This screw sets the pressed length in a connector press and takes the thrust. Distances are from the block's inner face.

- Block: 17 mm long, tapped M10 × 1.5, with an 11 mm counterbore 4 mm deep at the inner face.
- The plunger's inner end must adjust from flush to 16.5 mm out, set by fingers from the far side.
- A 3.5 mm thick M10 lock ring, fitted from the far side, must have full thread at every setting.
- The inner end presses an RCA plug directly: 8.3 mm shell, 3.2 mm pin, which tips in at a slant.
- It also takes adaptors with M5 × 0.5 studs. One has a 5.9 mm shank that enters 2.5 mm, with its stud reaching 9 mm deep.
- Thrust: 2.5 kN.
- 20,000 a year.

Adjustment, block and lock ring add up to 16.5 + 17 + 3.5 = 37 mm, so the M10 thread ends 37 mm from the inner end. It starts at 9.5 mm, which still leaves 7.5 mm engaged in the block when the end is flush.

The end is a flat anvil, 10.5 mm across and 4 mm long. It backs the whole 8.3 mm shell and sinks into the counterbore. Its socket opens with a 6 mm mouth, 3 mm deep, which takes the adaptor's shank and lets the RCA pin tip in. Then come M5 × 0.5 to 10.5 mm and a drilled end to 14 mm.

The thinnest section is the 7.8 mm neck round that thread: 2500 N on 28 mm² is 89 MPa. Free-cutting 11SMnPb30 carries it and turns quickly, in two set-ups. The far end is a knurled 7 mm stub for the fingers, small enough for the lock ring to pass.

The part in CadQuery (millimetres):

```python
"""Plunger. z = 0 is its own inner end, not the block's face; the body runs toward -z, to the far end."""

from math import pi, radians, tan
import cadquery as cq

THREAD_D = 10
BOSS_D, ANVIL_L = 10.5, 4  # the plunger's flat end takes the rim of an RCA plug's 8.3 mm shell
NECK_D, NECK_END, THREAD_END, THUMB_AT, THUMB_D, PLUNGER_L = 7.8, 9.5, 37, 38.5, 7, 44
STUD_D = 5
STUD_P = 0.5
MOUTH_L, TAPPED_L, DRILLED_L = 3, 10.5, 14  # the socket's wide mouth lets the 3.2 mm pin of an RCA plug swing in
POINT = tan(radians(20))
COLLAR_HOLE = 6
KNURL_DEPTH, KNURL_PITCH, BREAK = 0.25, 1, 0.4


def turned(corners):
    """A solid of revolution about z, from corners (radius, z)."""
    return cq.Workplane("XZ").polyline(corners).close().revolve(360, (0, 0, 0), (0, 1, 0))


def knurl(diameter, z0, z1):
    """The grooves of a straight knurl."""
    return (
        cq.Workplane("XY", origin=(0, 0, z0))
        .polarArray(diameter / 2, 0, 360, round(diameter * pi / KNURL_PITCH))
        .polygon(4, 2 * KNURL_DEPTH)
        .extrude(z1 - z0)
    )


core, lead = (STUD_D - STUD_P) / 2, (THREAD_D - NECK_D) / 2
plunger = turned([
    (0, -DRILLED_L - core * POINT), (core, -DRILLED_L), (core, -TAPPED_L), (STUD_D / 2, -TAPPED_L),
    (STUD_D / 2, -MOUTH_L - (COLLAR_HOLE - STUD_D) / 2 * POINT), (COLLAR_HOLE / 2, -MOUTH_L), (COLLAR_HOLE / 2, 0),
    (BOSS_D / 2, 0), (BOSS_D / 2, -ANVIL_L), (NECK_D / 2, -ANVIL_L), (NECK_D / 2, lead - NECK_END),
    (THREAD_D / 2, -NECK_END), (THREAD_D / 2, -THREAD_END), (THUMB_D / 2, -THUMB_AT),
    (THUMB_D / 2, BREAK - PLUNGER_L), (THUMB_D / 2 - BREAK, -PLUNGER_L), (0, -PLUNGER_L),
]).cut(knurl(THUMB_D, -PLUNGER_L, -THUMB_AT))

result = plunger
```
